- Task: hold a voltage converter upright beside a rover's battery, in moving air.
- Datum: board centre, 30.5 above the body's floor.
- Board: 49 tall, 26 wide, with 3.2 holes at two opposite corners, 17 up or down and 10 sideways from the centre. Solder joints stand out 2 behind it.
- Board spacers: 5 long. Screws 2.9 x 13 through the 1.6 board.
- Floor: 4.5 thick. Two 3 x 12 screws come up through it, 9 either side of the centre and 3.5 from the spacers' ends, toward the battery.
- Space between the battery's side and the spacers: 7.3.
- Air rises from slots in the floor under the board.
- Heat: about 0.8 W on a long climb, in air up to 35 °C.
- 20 a year.

Warm plastic is the risk, since PLA softens from about 55 °C. The frame therefore meets the board only through the two spacers and their screws, and a window of 32 x 12 mm behind the board leaves both its faces in the air. The solder joints stay 3 mm clear.

The frame is 7 mm thick, which fits beside the battery with 0.3 mm to spare and gives the floor screws enough plastic on each side. They enter 9.5 mm deep pilots in the foot and reach 7.5 mm into them. The last 3.6 mm of that is their point, so the full thread grips over 3.9 mm, enough for a board of at most 22 g. The board's screws have 6.4 mm left after board and spacer, and their pilots go right through.

It is 28 mm wide, 1 mm more than the board on each side, and ends 4 mm above the upper screw, with rounded corners. Printed flat on its side in PLA it needs no support, and both converters use the same piece.

The model, in CadQuery:

```python
"""Converter holder. An open frame beside the pack that carries a converter upright on two spacers, with air on both its faces: x down, z toward the board. The origin is level with the board's centre, on the face that bears the spacers, 5 mm behind the board."""

import cadquery as cq

PILOT = 2.3
BODY_Z = 98
FLOOR_T = 4.5  # carries the pack
FLOOR_Z = BODY_Z + FLOOR_T
CONVERTER = (49, 26)
CONVERTER_HOLES = [(-17, 10), (17, -10)]
CONVERTER_Z = 133
CARRIER_T = 7
CARRIER_SCREW = 9
SIDES = (-1, 1)
LEAD_IN = 0.3

foot, top = CONVERTER_Z - FLOOR_Z, CONVERTER_HOLES[0][0] - 4
window = (
    cq.Sketch()
    .rect(2 * CONVERTER_HOLES[1][0] - 2, CONVERTER[1] - 14)
    .vertices()
    .fillet(3)
)

result = (
    cq.Workplane("XY", origin=(top, 0, -CARRIER_T))
    .box(foot - top, CONVERTER[1] + 2, CARRIER_T, centered=(False, True, False))
    .edges("|Z and <X")
    .fillet(4)
    .copyWorkplane(cq.Workplane("XY"))
    .placeSketch(window)
    .cutBlind(-CARRIER_T)
    .copyWorkplane(cq.Workplane("XY"))
    .pushPoints(CONVERTER_HOLES)
    .cskHole(PILOT, PILOT + 2 * LEAD_IN, 90)
    .copyWorkplane(cq.Workplane("YZ", origin=(foot, 0, -CARRIER_T / 2)))
    .pushPoints([(k * CARRIER_SCREW, 0) for k in SIDES])
    .cskHole(PILOT, PILOT + 2 * LEAD_IN, 90, depth=9.5)
)
```
